Please design one corner brace that serves two places on a steel chassis frame. It lies level, its top face 9 mm below the top of an 80 x 40 crossmember, in a square corner between that tube's side and an upright steel face.

At the rear, the upright face is a 10 mm gearbox plate. When a stone jams the track, it is pulled straight away from the tube with up to 11.6 kN. At the brace's level, screw washers on the plate begin 103 mm from the tube. One more sits higher, 62 to 78 mm from the tube, and its lower edge is 8 mm above the brace's top face. At the front, the upright face is the track beam's flank, and turning on the spot puts about 250 N m into the corner, in plan. Both corners already have a weld bead where the faces meet. The gearbox plate also stands on the tube's top, and is welded to it along those 80 mm. Each chassis has two of each corner, so we need 1,200 a year.

One part for both corners means unequal legs, turned to suit. The brace is a triangle of 75 x 50 mm in 4 mm S235, laser-cut, tumbled and welded.

At the rear the long leg lies along the gearbox plate. It has 67 mm of edge to weld, so even if it took the whole pull alone, shear would be 11,600 / (67 x 4) = 43 MPa. The short leg's 42 mm on the tube would see 69 MPa of plain tension. But the pull runs in the middle of the 10 mm plate, 34 mm from the middle of that weld, and adds 11,600 x 34 / (4 x 42² / 6) = 335 MPa of bending. That makes 404 MPa, and S235 yields at 235, so the brace can't take the whole pull alone. It only helps the plate's own weld along the tube's side and top, which must be sized for the full 11.6 kN. The long leg ends 28 mm short of the screw washers at its level, and passes 8 mm under the higher one, which leaves 4 mm over a 4 mm bead. At the front the short leg lies along the beam and lengthens the joint there from 80 to 130 mm, which is what resists racking.

The inner corner is clipped by 8 to pass over the existing bead. Both tips end in a 3 mm edge, because a sharp point would burn away under the weld.

CAD program (OpenSCAD, mm):

```openscad
// Gusset.

$fn = 96;

THIN = 4;
GUSSET_LONG = 75;
GUSSET_SHORT = 50;

function triangle(a, b, snipe) =
    [[snipe, 0], [a, 0], [a, 3], [3, b], [0, b], [0, snipe]];

GUSSET = triangle(GUSSET_LONG, GUSSET_SHORT, 8);

linear_extrude(THIN)
    polygon(GUSSET);
```
